On top of our robot's elbow a plastic case stores spare hose conduit. The conduit, corrugated and 52 mm thick, is drawn out and back through one opening by up to 620 mm, at changing angles, many times a minute. The opening needs a guide that spares the conduit.

Zero is the outer face of the case wall, and plus is outward.

- Wall: 3.5 mm thick, with a round hole of 80 mm. It is split across the middle, half in the lid and half in the tray.
- Spring: a coil spring round the conduit must rest on your part at -13 mm. Its last coil is 84 mm outside, of 4 mm wire, and pushes outward with 35 to 150 N.

The case is screwed shut after your part is in. It works dry, in dusty air. The order is for 1,000 a year.

A split wall can close round a groove, so the guide is one unbroken ring with no seam for the conduit to catch on. The groove is 79.4 mm at its root and 4.5 mm wide, which leaves 1 mm of play on the 3.5 mm wall.

Inside the case the ring is 84 mm across, as wide as the spring's last coil, which rests on its end at -13 mm. The spring pushes that shoulder against the wall: 150 N on 515 mm² is 0.3 MPa, so the case isn't strained. Outside, the ring is 96 mm across and covers the hole.

The bore is 75 mm, 23 mm more than the conduit, so the conduit can leave at a slant. Toward the front it flares on a 40 mm radius, a long curve to lean on, and then on a short straight cone to 92 mm. The curve turns through only 33°, so a conduit that is drawn out at a steeper angle leans on the cone's front edge. A sharp edge would chafe it, so this one is rounded to 1.5 mm. That takes 0.8 mm of the 2 mm rim, and the radius on the rim's outside takes 1 mm.

Acetal slides dry and wears slowly. The ring is turned from tube, which suits 1,000 a year.

CAD program (CadQuery, mm):

```python
"""Outlet ring. Its z points outward, and the outer face of the case wall is at z = 26."""

import cadquery as cq

RETRACTOR_WALL = 3.5
COLLAR_L = 26
OUTLET_SEAT, OUTLET_D, OUTLET_BORE, LAST_COIL = 80, 96, 75, 84  # the spring's last coil is opened to sit on the ring
OUTLET_NECK, OUTLET_GROOVE = OUTLET_SEAT - 0.6, (COLLAR_L - RETRACTOR_WALL, COLLAR_L + 1)  # the spring presses the groove's rear flank against the case's wall
CHAMFER = 0.5

# (radius, z)
OUTLET_RING = [
    (OUTLET_BORE / 2, 13 + CHAMFER),
    (OUTLET_BORE / 2 + CHAMFER, 13),
    (LAST_COIL / 2 - CHAMFER, 13),
    (LAST_COIL / 2, 13 + CHAMFER),
    (LAST_COIL / 2, OUTLET_GROOVE[0]),
    (OUTLET_NECK / 2, OUTLET_GROOVE[0]),
    (OUTLET_NECK / 2, OUTLET_GROOVE[1]),
    (OUTLET_D / 2 - CHAMFER, OUTLET_GROOVE[1]),
    (OUTLET_D / 2, OUTLET_GROOVE[1] + CHAMFER),
    (OUTLET_D / 2, 58),
    (92 / 2, 58),
    (OUTLET_BORE / 2, 45),
]

profile = cq.Sketch().polygon([*OUTLET_RING, OUTLET_RING[0]])
# the flare's edge is rounded for a conduit that leaves at a steep angle
for r, z, corner in [(OUTLET_D / 2, 58, 1), (92 / 2, 58, 1.5), (OUTLET_BORE / 2, 45, 40)]:
    profile = profile.vertices(cq.selectors.NearestToPointSelector((r, z, 0))).fillet(corner).reset()

result = cq.Workplane("XZ").placeSketch(profile).revolve(360, (0, 0, 0), (0, 1, 0))
```
